Design the piece that holds and adjusts the idler of a toothed belt drive. Three go into each robot, 1,200 a year.

Take the idler's axis as x 0, y 0, and z up from the bed's web. The belt pulls toward +x with 104 N, or 400 N with the motor stalled, at z 9. The idler is 23 in diameter and turns on a sleeve for an M5 axle, from z -1 to z 19; the web has a window under it.

Ribs stand either side, inner faces at y ±20. The web has M4 threads at x -21.5, y ±12.5. A 5 mm steel pin stands in it at x 10, y -16.3, up to z 11.5, to push against. The idler must shift about 2 either way. A carriage passes above z 23; only within y ±14 may anything stand higher. On two of the three axes an end block stands behind, its face at x -31 from z 12 up.

The idler needs support from above, because its sleeve reaches into the web's window. I hang it under an arm on a post, milled from 6061 bar as one piece, so that nothing can shift between foot and axle.

The arm is 14 wide and 10 thick, tapped through for the M5 axle. With 400 N acting 15 below the arm's middle, it sees 6,000 N mm and 26 MPa. The post starts 14 behind the axis and leaves 2.5 to the idler's flanges.

The foot is 39.2 wide, so the ribs guide it with 0.4 play a side. Its two 9 mm slots let the M4 screws pass 2.5 either way. Where there is an end block, the post, whose back is at x -29, meets it after 2: just the shift that is needed, with nothing over. A lug reaches forward beside the idler with an M3 thread in line with the pin. The jack screw there sets the pull, then the M4 screws lock the foot. The lug ends at z 13, well under the carriage.

CAD program (build123d, mm):

```python
"""Tensioner. Here z 0 is 10 above the web's top, so the brief's z is this z plus 10. Slides between the ribs; the idler hangs under its arm, and a jack screw in its lug pushes off a pin in the web."""

import math
from collections import namedtuple
from build123d import *

UP = (0, 0, 1)
DOWN = (0, 0, -1)
RIGHT = (1, 0, 0)
LEFT = (-1, 0, 0)
CUT = Mode.SUBTRACT
PITCH = {3: 0.5, 4: 0.7, 5: 0.8, 6: 1, 8: 1.25}
PIN_D = 5
PLAIN_WASHER = (4.3, 9, 0.8)
Fixing = namedtuple("Fixing", "points way kind size length grip")


def pm(half, middle=0):
    return middle - half, middle + half


def grid(xs, ys, zs):
    xs, ys, zs = (v if isinstance(v, (tuple, list)) else (v,) for v in (xs, ys, zs))
    return [(x, y, z) for x in xs for y in ys for z in zs]


WEB_Z = (-15, -10)
BELT_W = 15
BELT_Z = -8.5
IDLER_Z = pm(10, BELT_Z + BELT_W / 2)
TENSIONER_X, TENSIONER_HALF, TENSIONER_FOOT, TENSIONER_TOP, TENSIONER_SLOT = (-29, -14, 7), (7, 19.6), 4.5, 19, (9, 4.9)
JACK_X, JACK_Y, JACK_Z, JACK_TOP = (-6, 2), (-TENSIONER_HALF[1], -13), -0.5, 3
JACK_PIN = (10, sum(JACK_Y) / 2, WEB_Z[0] + 0.5)
TENSIONER_FIX = Fixing(grid(sum(TENSIONER_X[:2]) / 2, pm(12.5), WEB_Z[1]), UP, "Button", 4, 10, TENSIONER_FOOT + PLAIN_WASHER[2])
AXLE_FIX = Fixing([(0, 0, IDLER_Z[1])], DOWN, "Button", 5, 30, IDLER_Z[1] - IDLER_Z[0])
JACK_FIX = Fixing([(JACK_PIN[0] - PIN_D / 2, JACK_PIN[1], JACK_Z)], LEFT, "Cap", 3, 20, 20)


def block(xs, ys, zs, mode=Mode.ADD):
    with Locations((sum(xs) / 2, sum(ys) / 2, sum(zs) / 2)):
        Box(abs(xs[1] - xs[0]), abs(ys[1] - ys[0]), abs(zs[1] - zs[0]), mode=mode)


def rect(xs, ys, mode=Mode.ADD, radius=0):
    with Locations((sum(xs) / 2, sum(ys) / 2)):
        if radius:
            RectangleRounded(abs(xs[1] - xs[0]), abs(ys[1] - ys[0]), radius, mode=mode)
        else:
            Rectangle(abs(xs[1] - xs[0]), abs(ys[1] - ys[0]), mode=mode)


def rods(points, way, d, length, mode=Mode.ADD):
    with Locations(*[Plane(p, z_dir=way) for p in points]):
        Cylinder(d / 2, length, align=(Align.CENTER, Align.CENTER, Align.MIN), mode=mode)


def holes(points, way, d, depth):
    rods(points, way, d, depth, CUT)


def tapped(fixing, through=0):
    """The joint's tapped holes: through a wall of that thickness, or blind and three pitches past the screw's tip."""
    depth = through or math.ceil(fixing.length - fixing.grip + 3 * PITCH[fixing.size])
    holes(fixing.points, -Vector(fixing.way), fixing.size, depth)


def corners(sketch, points):
    return [v for v in sketch.vertices() if any(math.dist((v.X, v.Y), p[:2]) < 0.01 for p in points)]


with BuildPart() as tensioner:
    with BuildSketch(Plane.XY.offset(WEB_Z[1])) as foot:
        rect(TENSIONER_X[:2], pm(TENSIONER_HALF[1]))
        rect((TENSIONER_X[0], JACK_X[1]), JACK_Y)
        fillet(corners(foot, [(TENSIONER_X[1], JACK_Y[1])]), 4.2)
        with Locations(*[p[:2] for p in TENSIONER_FIX.points]):
            SlotOverall(*TENSIONER_SLOT, mode=CUT)
    extrude(amount=TENSIONER_FOOT)
    block(TENSIONER_X[:2], pm(TENSIONER_HALF[0]), (WEB_Z[1], TENSIONER_TOP))
    block(TENSIONER_X[::2], pm(TENSIONER_HALF[0]), (IDLER_Z[1], TENSIONER_TOP))
    block(JACK_X, JACK_Y, (WEB_Z[1], JACK_TOP))
    tapped(AXLE_FIX, TENSIONER_TOP - IDLER_Z[1])
    holes([(JACK_X[0], JACK_PIN[1], JACK_Z)], RIGHT, JACK_FIX.size, JACK_X[1] - JACK_X[0])

result = tensioner.part
```
